Under a rail-guided pallet car, a wheel's carriage slides sideways on two fixed rods of 29.96 mm, and this piece holds one end of both rods. It bridges the 270 mm between two cross tubes, each 50 mm high, with the rods at mid-height and 107.5 mm on either side of its middle; its mate stands 330 mm away, face to face, and the rods must line up with the carriage's bushes once everything is welded. The carriage puts up to 4.9 kN on it, and at the end of its travel runs its 45 mm square bars, centred on the rods, against the inner face; 240 are needed a year.

Two neighbours give the outline: 270 long to meet both tubes, and 50 high to finish level with them. That is a stock flat, so it is sawn from S355 bar and welded in, with no profile to cut.

The holes decide whether the carriage slides. They are 30.25, which leaves 0.29 mm of play on each rod's diameter to absorb welding distortion. The piece is drilled in one clamping with its mate, so both have the same spacing.

At 20 mm thick, a rod presses on its hole with 2,450 / (30 x 20) = 4 MPa. Above and below the hole 9.9 mm of metal remain. With 2.45 kN acting 27.5 mm from the tube, the bending there is 67 N m, or about 10 MPa. The inner face stays plain, because the carriage's bars stop against it.

CAD program (OpenSCAD, mm):

```openscad
// Float bearer.

$fn = 96;

CROSS_H = 50;
PAD_L = 270;
PAD_T = 20;
CARRIAGE_W = 170;
CARRIAGE_BAR = 45;
FLOAT_YS = [for (s = [-1, 1]) s * (CARRIAGE_W + CARRIAGE_BAR) / 2];
FLOAT_HOLE = 30.25;  // the bearers are drilled in pairs, and welded in on the bars of a jig; in this play the rods line up with the bushes

module rounds(d, centres) {
    for (c = centres)
        translate(c) circle(d = d);
}

module bearer() {
    linear_extrude(PAD_T)
        difference() {
            square([PAD_L, CROSS_H], center = true);
            rounds(FLOAT_HOLE, [for (y = FLOAT_YS) [y, 0]]);
        }
}

bearer();
```
